Between a robot's shoulder deck and its moving head, a fixed cover must hide the neck's opening and keep fingers and dust out while the head turns 45 degrees and nods 15 degrees each way. From the turning axis and the height of the deck's crest, which lies 47 mm behind that axis, the 3 mm deck curves at 340 mm radius and at 140 mm from 91 mm ahead; it has a 98 mm hole on the axis and 4.5 mm screw holes 88 mm to each side, 47 mm behind. The head's underside is a ball of 132 mm radius centred 144.4 mm up and 124 mm across; a slot in it for the neck, 61 mm wide and 100 mm long fore and aft, is closed 6.5 mm deeper by a shutter that does not nod, and ahead of it the chin swells to about 140 mm from the ball's centre, 41 degrees from straight down. A separate front block, 98 mm wide, fills the space from 101 to 75 mm ahead up to 7.4 mm high, card readers leave 125 mm to each side, the deck ends 95 mm behind, hands lean on it with 100 N, and 120 are needed a year.

The head's ball turns about its own centre, so a fixed round rim can stay close to it, but a nod brings the slot or the chin over the rim. The saddle and its flared collar are one PA12 print, painted: its underside must match two deck radii, and 120 a year pay for no mould.

The saddle is 226 mm wide, inside the readers' limit, with 2.5 mm walls and 8 mm rounded edges. The rim stands level, 23.5 mm above the crest, while the ball's lowest edge, beside the slot, is at 16 mm, so the ball dips 7.5 mm into the collar. Its bore is about 116 mm, and with the head level the gap to the ball is about 2 mm all round.

A rim 4 mm lower that rises toward the rear by 4 degrees would leave about 11 mm at the front: nodding back 15 degrees would bare the slot and open about 17 mm, and nodding forward would bring the chin to about 3 mm from the rim, which can trap a finger. The level rim lies 134 mm from the ball's centre, where the chin, at 140 mm, would strike it. The face shell's designer is therefore asked to let the chin follow the ball to 92 mm ahead of the axis, across the collar's width of 124 mm, and run straight on from there; the saddle is not fitted under a head without that change.

A nod still opens 9 mm over the slot. A brush strip with 15 mm bristles closes it and keeps dust out. Its flexible back, 5 mm high and 2 mm thick, is bonded inside the collar, 6 mm below the rim, with the bristles pointing up at the ball: from there it is 8 mm to the ball and 14 mm to the shutter, so they touch both, and their tips show over the rim. At the sides and the rear the collar alone would give the strip only 4 to 5 mm of wall, so a wall reaches 12 mm below the rim all round. A small child's finger can still part the bristles, and the slot's end closes on it as the head levels, so keeping fingers out stays unmet until a trial with a test finger of that size shows otherwise.

A pocket at the front takes the block with 0.2 mm for adhesive. Two 11 mm columns over the deck's holes have 3.3 mm pilots for screws from below, so none shows.

The model, in build123d, leaves out the brush strip, which is bought:

```python
"""Neck plinth. The silver saddle on the deck, with the flared collar in which the head's ball turns.

The origin is on the floor under the robot's middle, with y to the rear: the turning axis is at y = 80, the deck's crest at z = 1227.6.
The deck's curve is worked out from the torso's front face, which holds a screen.
"""

import math
from build123d import *

WALL = 3
PRINTED = 2.5  # wall of the printed covers
BOND = 0.2  # bond line between cut edges
BED = 0.3  # gap between the deck and the saddle
FAR = 2000  # reach of a cut that goes through everything
LEAN = 8.5
FACE_Y, FACE_Z = -118, 831  # the front face at the middle of the screen
FACE_UP, FACE_DOWN = 318, 370  # its flat length above and below that
WAIST_R, WAIST_TURN = 450, 18
CREASE_R, CREASE_TURN = 12, 26.5
DECK_ARCS = [(140, -31), (340, -36)]  # radius, turn
NAPE_TURN = -78
CREASE_Z = 1153
BACK_TOP_R = 67
NECK_Y = 80
PLINTH_W, PLINTH_FRONT, PLINTH_REAR = 226, -19, 162
PLINTH_TOP = [(PLINTH_FRONT, 1221), (70, 1247), (PLINTH_REAR, 1252)]
PLINTH_SCREW_X = 88
BLOCK_W, BLOCK_TOP, BLOCK_DEPTH = 98, 1235, 26
COLLAR = [(80, 1222), (67, 1238), (61, 1256)]  # radius, height
COLLAR_TOP = 1251.1  # the level rim, about 2 from the head's ball all round
BRUSH_WALL = (130, 12)  # the brush strip's seat inside the collar: outside diameter, depth below the rim
PILOT = {2.9: 2.3, 4.2: 3.3}  # for thread-forming screws


def sin(degrees):
    return math.sin(math.radians(degrees))


def cos(degrees):
    return math.cos(math.radians(degrees))


def block(x=(-FAR, FAR), y=(-FAR, FAR), z=(-FAR, FAR)):
    return Solid.make_box(x[1] - x[0], y[1] - y[0], z[1] - z[0], Plane((x[0], y[0], z[0])))


def prism(shape, plane=Plane.XY, start=-FAR, end=FAR):
    return Solid.extrude(plane.offset(start) * shape.face(), plane.z_dir * (end - start))


def disc(d, x=0, y=0):
    with BuildSketch(mode=Mode.PRIVATE) as s:
        with Locations((x, y)):
            Circle(d / 2)
    return s.sketch


SCREEN_PLANE = Plane((0, FACE_Y, FACE_Z), x_dir=(1, 0, 0), z_dir=(0, -cos(LEAN), sin(LEAN)))


def behind(depth, u=0, v=0):
    """A place at a depth behind the front face, u across and v up from the screen's middle; its z points forward."""
    return SCREEN_PLANE.location * Pos(u, v, -depth)


def side_arcs(crease=CREASE_R, top=BACK_TOP_R):
    """The arcs of the torso's side view from the crease to the back: centre, radius, first and last heading."""
    at = behind(0, v=FACE_UP).position
    here, heading, arcs = Vector(at.Y, at.Z), 90 - LEAN, []
    for r, turn in [(CREASE_R, -CREASE_TURN), *DECK_ARCS, (top, NAPE_TURN)]:
        centre = here + Vector(sin(heading), -cos(heading)) * r
        arcs.append((centre, r, heading, heading + turn))
        heading += turn
        here = centre + Vector(-sin(heading), cos(heading)) * r
    centre, r, _, last = arcs[1]  # a crease of another radius touches the same face and the same deck
    heading = 90 - LEAN - math.degrees(math.acos((CREASE_R + (r - CREASE_R) * cos(CREASE_TURN) - crease) / (r - crease)))
    return [(centre + Vector(-sin(heading), cos(heading)) * (r - crease), crease, 90 - LEAN, heading), (centre, r, heading, last), *arcs[2:]]


def side_view(inset=0, **radii):
    """The torso's outline in y and z: waist, front face, crease, deck and top of the back."""
    waist = behind(WAIST_R, v=-FACE_DOWN).position
    arcs = [(Vector(waist.Y, waist.Z), WAIST_R, 90 - LEAN + WAIST_TURN, 90 - LEAN), *side_arcs(**radii)]
    with BuildSketch(mode=Mode.PRIVATE) as s:
        with BuildLine():
            drawn = [ThreePointArc(*(c + Vector(-sin(h), cos(h)) * (r - inset) for h in (a, (a + b) / 2, b))) for c, r, a, b in arcs]
            Line(drawn[0] @ 1, drawn[1] @ 0)
            first, last = drawn[0] @ 0, drawn[-1] @ 1
            Polyline(last, (last.X, first.Y), first)
        make_face()
    return s.sketch


def on_deck(x, y, inset=0):
    """The plane that touches the shoulder deck over (x, y); its z points out."""
    centre, r = next((c, r) for c, r, a, b in side_arcs() if y < c.X - r * sin(b))
    slope = math.degrees(math.asin((centre.X - y) / r))
    return Plane((x, y, centre.Y + r * cos(slope)), x_dir=(1, 0, 0), z_dir=(0, -sin(slope), cos(slope))).offset(-inset)


CREST_Y = side_arcs()[2][0].X
PLINTH_SEATS = [on_deck(s * PLINTH_SCREW_X, CREST_Y, WALL).location for s in (-1, 1)]


def under_deck(inset):
    return prism(side_view(inset), Plane.YZ)


def plinth_body(wall=0):
    (front, low), middle, (rear, high) = PLINTH_TOP
    with BuildPart(mode=Mode.PRIVATE) as p:
        with BuildSketch(Plane.YZ):
            with BuildLine():
                top = ThreePointArc((front + wall, low - wall * 0.6), (middle[0], middle[1] - wall), (rear - wall, high - wall))
                Polyline(top @ 1, (rear - wall, CREASE_Z - wall), (front + wall, CREASE_Z - wall), top @ 0)
            make_face()
        extrude(amount=PLINTH_W / 2 - wall, both=True)
        fillet(p.edges().filter_by_position(Axis.Z, CREASE_Z + 1, FAR), 8 - wall)
    return p.part


def collar_body(wall=0):
    with BuildPart(mode=Mode.PRIVATE) as p:
        with BuildSketch(Plane.XZ.offset(-NECK_Y)):
            with BuildLine():
                flare = ThreePointArc(*((r - 1.6 * wall, z) for r, z in COLLAR))
                Polyline(flare @ 1, (0, COLLAR[-1][1]), (0, COLLAR[0][1]), flare @ 0)
            make_face()
        revolve(axis=Axis((0, NECK_Y, 0), (0, 0, 1)))
    return p.part


def block_body(grow=0):
    with BuildPart(mode=Mode.PRIVATE) as p:
        add(block((-BLOCK_W / 2 - grow, BLOCK_W / 2 + grow), (PLINTH_FRONT - 2 - grow, PLINTH_FRONT - 2 + BLOCK_DEPTH + grow), (CREASE_Z + grow, BLOCK_TOP + grow)))
        fillet(p.edges().filter_by_position(Axis.Z, CREASE_Z + 9, FAR), 3.5 + grow)
    return p.part


with BuildPart() as p:
    add(plinth_body() + collar_body())
    room = plinth_body(PRINTED) - prism(disc(2 * COLLAR[0][0] - 8, 0, NECK_Y), start=COLLAR_TOP - 4)
    add([room - prism(disc(BRUSH_WALL[0], 0, NECK_Y), start=COLLAR_TOP - BRUSH_WALL[1]), collar_body(PRINTED)], mode=Mode.SUBTRACT)
    add(Plane((0, NECK_Y, COLLAR_TOP)) * Solid.make_cylinder(COLLAR[1][0] + 4, 40), mode=Mode.SUBTRACT)
    add(block_body(BOND), mode=Mode.SUBTRACT)
    add([prism(disc(11, seat.position.X, CREST_Y)) & plinth_body(1) for seat in PLINTH_SEATS])
    add(under_deck(-BED), mode=Mode.SUBTRACT)
    with Locations(*PLINTH_SEATS):
        Hole(PILOT[4.2] / 2, depth=18)

result = p.part
```
